Where a battery plug enters a drone's hull, rain must not creep in around the socket. The socket's face is 16 x 50 mm, with a 10 x 29 mm opening in its middle. A moulded wall lies 1 mm in front of it, with a 10.5 x 29.5 mm window on the same centre. The plug, 9 x 28 mm, passes through both each time the battery is changed and must not rub on the seal. The gap varies by a few tenths from one aircraft to the next, and the seal has to stay in place while the wall is fitted. Each aircraft has two such sockets, so 40,000 seals are needed a year.

The gap is small and uneven, and only a little closing force is at hand. Soft closed-cell foam follows such a gap better than solid rubber. I take 1.5 mm sheet, which the 1 mm gap squeezes by a third; if the gap opens by 0.3 mm, some squeeze is left.

A flat frame can be cut on a steel-rule die, with adhesive already on the sheet, so it stays on the socket during assembly. Outside it measures 16 x 35 mm, the full width of the socket's face. The opening is 10.5 x 29.5 mm, like the window, and clears the plug by 0.75 mm on every side. That leaves a rim 2.75 mm wide all round. Corners have a 0.6 mm radius.

The model, in CadQuery:

```python
"""Socket gasket."""

import cadquery as cq

GASKET_T, GASKET_CORNER = 1.5, 0.6  # soft closed-cell foam, squeezed by a third
BLADE_PLUG = (9, 28)


def plug_window(margin):
    return (
        cq.Workplane("XY")
        .rect(BLADE_PLUG[0] + margin, BLADE_PLUG[1] + margin)
        .extrude(GASKET_T)
        .edges("|Z")
        .fillet(GASKET_CORNER)
    )


result = plug_window(7).cut(plug_window(1.5))
```
